To tell a driverless truck where its wheel points, a small gear on an encoder's shaft follows a steel ring gear of 108 teeth, module 3, 20° pressure angle, teeth cut 0.15 mm thin, at a centre distance of 192 mm. Measured down from the end of the encoder's nose, the shaft is 10 mm thick and 20 mm long, with a flat 4.5 mm from its centre, and the ring's teeth lie between 3 and 28 mm. It turns only the encoder, runs dry indoors, must go through an 80 mm hole with the encoder, and should not add more than about 0.1° of play to the steering angle; 100 a year.

The centre distance settles the tooth count: 2 × 192/3 − 108 = 20 teeth, 66 mm over the tips, which passes the 80 mm hole. Cut 0.15 mm thin like the ring's, they leave 0.3 mm of play at the ring's 162 mm pitch radius, or 0.1° of steering.

As there is hardly any load, brass will do: it runs dry against steel, and it turns, hobs and taps quickly. A face of 14 mm is ample.

A plain hub, 26 mm across and 10 mm long, stands on the encoder's side. It carries an M4 set screw that bears on the shaft's flat, so no keyway is needed. The hub is smaller than the tooth roots, so the hob runs out freely.

Mounted 1 mm below the nose, the teeth lie at 11 to 25 mm, all within the ring's face. The shaft ends 5 mm inside the bore, and the screw is well within its length.

The part in FreeCAD (millimetres):

```python
"""Encoder pinion. Z = 0 is the hub's free face, 1 mm below the end of the encoder's nose; Z points down, away from the encoder."""

import math
import FreeCAD as App
import Part
from FreeCAD import Vector

UP = Vector(0, 0, 1)
FORE = Vector(1, 0, 0)
MODULE = 3
PINION_TEETH = 20
BACKLASH = 0.15
ENCODER_SHAFT = 10
ENCODER_HUB = 10
ENCODER_HUB_R = 13
ENCODER_FACE = 14


def gear_outline(teeth, phase=0):
    """20 degree involute teeth with the root that a hob leaves; at phase 0 a tooth points along X."""
    pressure, pitch_r = math.radians(20), MODULE * teeth / 2
    base, tip, root = pitch_r * math.cos(pressure), pitch_r + MODULE, pitch_r - 1.25 * MODULE
    involute = lambda r: math.tan(math.acos(base / r)) - math.acos(base / r)
    flank = lambda r: (math.pi * MODULE / 4 - BACKLASH / 2) / pitch_r + involute(pitch_r) - involute(r)
    nose, sunk = 0.2 * MODULE, 1.05 * MODULE  # the hob's rounded tip, and its centre below the pitch line
    corner = math.pi * MODULE / 4 - BACKLASH / 2 + sunk * math.tan(pressure) + nose / math.cos(pressure)

    def root_curve(part):
        rolled = part * sunk / math.tan(pressure)
        reach = 1 + nose / math.hypot(rolled, sunk)
        x, y = rolled * reach, pitch_r - sunk * reach
        return math.hypot(x, y), (corner + rolled) / pitch_r - math.atan2(x, y)

    def spline(points):
        curve = Part.BSplineCurve()
        curve.interpolate(points)
        return curve.toShape()

    start = root_curve(1)[0]
    side = [root_curve(part) for part in (0, 0.25, 0.6)] + [(r, flank(r)) for r in (start + (tip - start) * k / 4 for k in range(5))]
    polar = lambda r, a: Vector(r * math.cos(a), r * math.sin(a), 0)
    edges = []
    for k in range(teeth):
        mid, step = 2 * math.pi * (k + phase) / teeth, 2 * math.pi / teeth
        rising, falling = [polar(r, mid - a) for r, a in side], [polar(r, mid + a) for r, a in reversed(side)]
        edges += [spline(rising), Part.Arc(rising[-1], polar(tip, mid), falling[0]).toShape(),
                  spline(falling), Part.Arc(falling[-1], polar(root, mid + step / 2), polar(root, mid + step - side[0][1])).toShape()]
    return Part.Wire(edges)


ENCODER_PINION_H = ENCODER_HUB + ENCODER_FACE

teeth = Part.Face(gear_outline(PINION_TEETH)).extrude(UP * ENCODER_FACE)
teeth.translate(UP * ENCODER_HUB)
hub = Part.makeCylinder(ENCODER_HUB_R, ENCODER_HUB)
part = hub.fuse(teeth)
part = part.cut(Part.makeCylinder(ENCODER_SHAFT / 2, ENCODER_PINION_H + 2, Vector(0, 0, -1)))

# M4, drawn at the thread's major diameter; its set screw bears on the shaft's flat
set_screw = Part.makeCylinder(4 / 2, ENCODER_HUB_R + 2, Vector(-ENCODER_HUB_R - 2, 0, ENCODER_HUB / 2), FORE)
part = part.cut(set_screw)

result = part
Part.show(result)
```
